A technician measures coloured zones in an upright glass capillary against this rule. At least 1000 mm must be readable in 1 mm steps. Only the ratios of the zones' lengths count.

The datum is the middle of the scale, on the rule's front face. The capillary, 7 mm in diameter, has its axis 21 mm to one side and 5 mm in front. Spring pointers slide along the rule. They are made for a section 20 mm wide and 3 mm thick and grip its rear edges. A pointer extends 11 mm beyond the edge that is read, also at the scale's ends.

Behind the rule is a 10 mm wide spacer, and behind that M3 nuts on the centre line at 0, ±282 and ±564 mm. Free height runs from 574 mm below the datum to 577 mm above.

The rule meets ultraviolet light, gel dust and solvent splashes. Each tester has two, one of them turned end for end: 400 a year.

The scale is 1100 mm long, in 1 mm steps. The end screws set that limit: from 564 mm, half a 5.6 mm pan head and an 11 mm pointer leave 550.2 mm each way. Those heads stand proud and stop the pointers from sliding off. The three screws between are countersunk to 6.8 mm, so the pointers pass over them.

The strip is 5052-H32 aluminium, 20 × 3 mm as the pointers need and 1144 mm long, which leaves 8 mm beyond the end holes' centres. It is laser cut and engraved, the countersinks are drilled, and it is anodised against wear and splashes. Aluminium grows with warmth, but evenly, so the ratios stay true.

The ticks start 0.5 mm from the edge beside the glass, where the eye has least distance to bridge. They are 3 mm long, 4.5 mm at every fifth and 6 mm at every tenth, so the millimetres within a ten can be counted at a glance. Each is 0.2 mm wide and 0.3 mm deep. The holes are symmetrical, so one blank serves both columns.

Without figures, a zone of 400 mm would mean counting 40 long ticks, and one tick missed is an error of 10 mm. So figures 3 mm high are engraved at every 100 mm, from 0 at the lower end to 1100, in the 13.5 mm between the long ticks and the far edge; no screw lies there at those heights. Their lines are as wide and deep as the ticks. On a rule turned end for end they would stand on their heads, so the strip has two engravings, one for each column, 200 a year of each. The program builds the rule that isn't turned, and with TURNED set to True the other.

CAD program (build123d, mm):

```python
"""Rule. x = 0 is the engraved face; the ticks lie along the +y edge."""

from build123d import *

M3_CLEAR = 3.4
M3_SINK = 6.8
RULE_L = 1144
RULE_W = 20
RULE_T = 3
SCALE_L = 1100
RULE_SCREWS = [282 * k for k in range(-2, 3)]
TICK_LENGTH, TICK_MARGIN = {10: 6, 5: 4.5, 1: 3}, 0.5  # by pitch
TICK_W = 0.2
TICK_DEPTH = 0.3
TURNED = False  # True engraves the rule that hangs turned end for end
FIGURE_PITCH = 100
FIGURE_Y = -(TICK_MARGIN + TICK_LENGTH[10]) / 2  # midway between the long ticks and the far edge
DIGIT_PITCH, DIGIT_GRID = 2.2, 0.7
BAR_L = 2 * DIGIT_GRID + TICK_W
# Each digit is made of up to seven bars: a bar's middle on the grid, to the right and up, and the digits that have it
DIGIT_BARS = {(0, 2): "02356789", (1, 1): "01234789", (1, -1): "013456789", (0, -2): "0235689", (-1, -1): "0268", (-1, 1): "045689", (0, 0): "2345689"}


def at_x(x):
    """Sketch plane with coordinates y, z; it faces +x."""
    return Plane.YZ.offset(x)


def circles(plane, centres, d):
    with BuildSketch(plane) as sketch:
        with Locations(*centres):
            Circle(d / 2)
    return sketch.sketch


def windows(plane, centres, w, h, r=0):
    with BuildSketch(plane) as sketch:
        with Locations(*centres):
            RectangleRounded(w, h, r) if r else Rectangle(w, h)
    return sketch.sketch


CENTRE = [(0, 0)]
CUT = Mode.SUBTRACT
TICKS = [(z, next(length for pitch, length in TICK_LENGTH.items() if z % pitch == 0)) for z in range(-SCALE_L // 2, SCALE_L // 2 + 1, min(TICK_LENGTH))]
# Each digit with its place to the right of the figures' middle line, and above the datum
DIGITS = [(digit, (k - (len(str(value)) - 1) / 2) * DIGIT_PITCH, value - SCALE_L / 2)
          for value in range(0, SCALE_L + 1, FIGURE_PITCH) for k, digit in enumerate(str(value))]


def rule_strip(width):
    with BuildPart() as strip:
        extrude(windows(at_x(0), CENTRE, width, RULE_L), RULE_T)
        extrude(circles(at_x(0), [(0, z) for z in RULE_SCREWS], M3_CLEAR), RULE_T, mode=CUT)
    return strip.part


with BuildPart() as rule:
    add(rule_strip(RULE_W))
    with Locations(*[Plane((0, 0, z), z_dir=(-1, 0, 0)) for z in RULE_SCREWS[1:-1]]):
        CounterSinkHole(M3_CLEAR / 2, M3_SINK / 2, RULE_T, 90)
    way = -1 if TURNED else 1
    for (u, v), owners in DIGIT_BARS.items():
        bars = [(FIGURE_Y - way * (across + u * DIGIT_GRID), way * (up + v * DIGIT_GRID)) for digit, across, up in DIGITS if digit in owners]
        extrude(windows(at_x(0), bars, *((TICK_W, BAR_L) if u else (BAR_L, TICK_W))), TICK_DEPTH, mode=CUT)
    add([Solid.make_box(TICK_DEPTH, length, TICK_W, Plane((0, RULE_W / 2 - TICK_MARGIN - length, z - TICK_W / 2))) for z, length in TICKS], mode=CUT, clean=False)

result = rule.part
```
